Datum: the rod pin's axis; x forward, y up.

- Job: hold the lower end of a robot's levelling rod fixed to the turntable.
- Pin: 40 mm diameter, held over a length of 50 mm. The rod's middle plane is 51 mm to one side of this part's.
- Turntable: a flat upright face 25 mm from the middle plane, on the other side. Four M16 threads lie at 120 × 66 mm centres about (-45, -468), with two 12 mm dowel holes at (-73, -468) and (-17, -468). At assembly the reamer goes once more through both parts before the dowels are driven in.
- A 10 mm gauge pin must pass at (-34.5, -160).
- Keep clear a 300 mm radius about (375, -195), where the arm swings.
- Worst load, in an emergency stop: 13 kN level, or 19 kN at 50° to level.
- Outdoors; 150 a year.

The pin stands 468 mm above the screws, so the 19 kN load makes up to 6.4 kN m at the foot. Four M16 at 125 kN each, with friction of 0.15, hold about 5.1 kN m. Two 12 mm dowels take the rest, and also keep the pin where the levelling needs it.

A ductile iron sand casting suits 150 a year and a shape that curves round the swinging arm. The body is 42 mm thick and about 125 mm wide at its waist, with its front hollowed to a 310 mm radius. In-plane bending is about 30 MPa, and the rod's 51 mm offset adds about 20.

Eye and foot rise to 50 mm, so only those faces are cut. The foot is 160 × 106 mm. The eye is bored 40 mm with a lead-in at both ends, and the gauge hole is reamed. The sides have 1.5° of draft from the middle plane, and the cast edges are rounded to 6 mm.

The part in CadQuery (millimetres):

```python
"""Anchor."""

import math
import cadquery as cq

TAIL = cq.Vector(-585, 50)  # TAIL * CRANK_GAUGE - REAR is the gauge hole's place from the pin
REAR = cq.Vector(-375, 195)
DRAFT = 1.5
LEAD_IN = 1  # a bore's chamfer
EDGE_BREAK = 1  # where a milled face meets the cast skin
GAUGE = 10  # diameter of the gauge pin, by which the robot's arm is lined up to set its encoders
CRANK_GAUGE = 0.7
HOST_W = 50
EYE_BEARING = (40, 68, 38)  # the bearing in the rod; its bore is the pin's diameter, and only that is used here
ANCHOR_FOOT, ANCHOR_T = 520, 42  # below its pin
HORN_R = 48
CLEARANCE = {3: 3.4, 4: 4.5, 5: 5.5, 6: 6.6, 8: 9, 10: 11, 12: 13.5, 16: 17.5}


def belt(circles):
    """The outline round a ring of circles (x, y, r), taken anticlockwise; a negative radius makes a hollow."""
    runs = []
    for (x0, y0, r0), (x1, y1, r1) in zip(circles, circles[1:] + circles[:1]):
        out = math.atan2(y1 - y0, x1 - x0) - math.acos((r0 - r1) / math.hypot(x1 - x0, y1 - y0))
        way = cq.Vector(math.cos(out), math.sin(out))
        runs.append((cq.Vector(x0, y0) + way * r0, cq.Vector(x1, y1) + way * r1))
    sketch = cq.Workplane("XY").moveTo(runs[0][0].x, runs[0][0].y)
    for (_, b), (c, _) in zip(runs, runs[1:] + runs[:1]):
        sketch = sketch.lineTo(b.x, b.y).tangentArcPoint((c.x, c.y), relative=False)
    return sketch.close()


def boss(r, high):
    """The upper half of a round boss, widest at the parting, with its rim broken."""
    slope = math.tan(math.radians(DRAFT))
    top = r - high * slope
    drop = EDGE_BREAK / (1 - slope)  # a 45 degree break, met by the drafted side
    return (
        cq.Workplane("XZ")
        .polyline([(0, 0), (r, 0), (top + drop * slope, high - drop), (top - EDGE_BREAK, high), (0, high)])
        .close()
        .revolve(360, (0, 0), (0, 1))
    )


ANCHOR_PAD, ANCHOR_PAD_CORNER = (-45, 52 - ANCHOR_FOOT, 160, 106), 18  # middle, length, height


def anchor_casting():
    """The upper half is modelled, then mirrored in the parting plane."""
    x, y, length, height = ANCHOR_PAD
    web = (
        belt([(0, 0, HORN_R + 2), (-62, -110, 36), (x - 62, y - 35, 28), (x + 62, y - 35, 28), (x + 66, y + 60, 24), (330, -200, -310)])
        .extrude(ANCHOR_T / 2, taper=DRAFT)
        .faces(">Z")
        .edges()
        .fillet(6)
    )
    pad = (
        cq.Workplane("XY", origin=(x, y, 0))
        .placeSketch(cq.Sketch().rect(length, height).vertices().fillet(ANCHOR_PAD_CORNER))
        .extrude(HOST_W / 2, taper=DRAFT)
        .faces(">Z")
        .edges()
        .chamfer(EDGE_BREAK)
    )
    return web.union(boss(HORN_R - 9, HOST_W / 2)).union(pad).mirror("XY", union=True)


# the pin's bore, with a lead-in at both ends
anchor = (
    anchor_casting()
    .cut(cq.Workplane("XY").circle(EYE_BEARING[0] / 2).extrude(HOST_W, both=True))
    .edges("%CIRCLE")
    .filter(lambda e: abs(e.radius() - EYE_BEARING[0] / 2) < 1e-4 and e.Center().toTuple()[1] > -1)
    .chamfer(LEAD_IN)
)

# gauge hole, then the pad's screws and dowels
anchor = (
    anchor.faces(">Z")
    .workplane(origin=(0, 0, 0))
    .pushPoints([TAIL * CRANK_GAUGE - REAR])
    .hole(GAUGE)
    .center(*ANCHOR_PAD[:2])
    .rarray(120, 66, 2, 2)
    .hole(CLEARANCE[16])
    .rarray(56, 1, 2, 1)
    .hole(12)
)

result = anchor
```
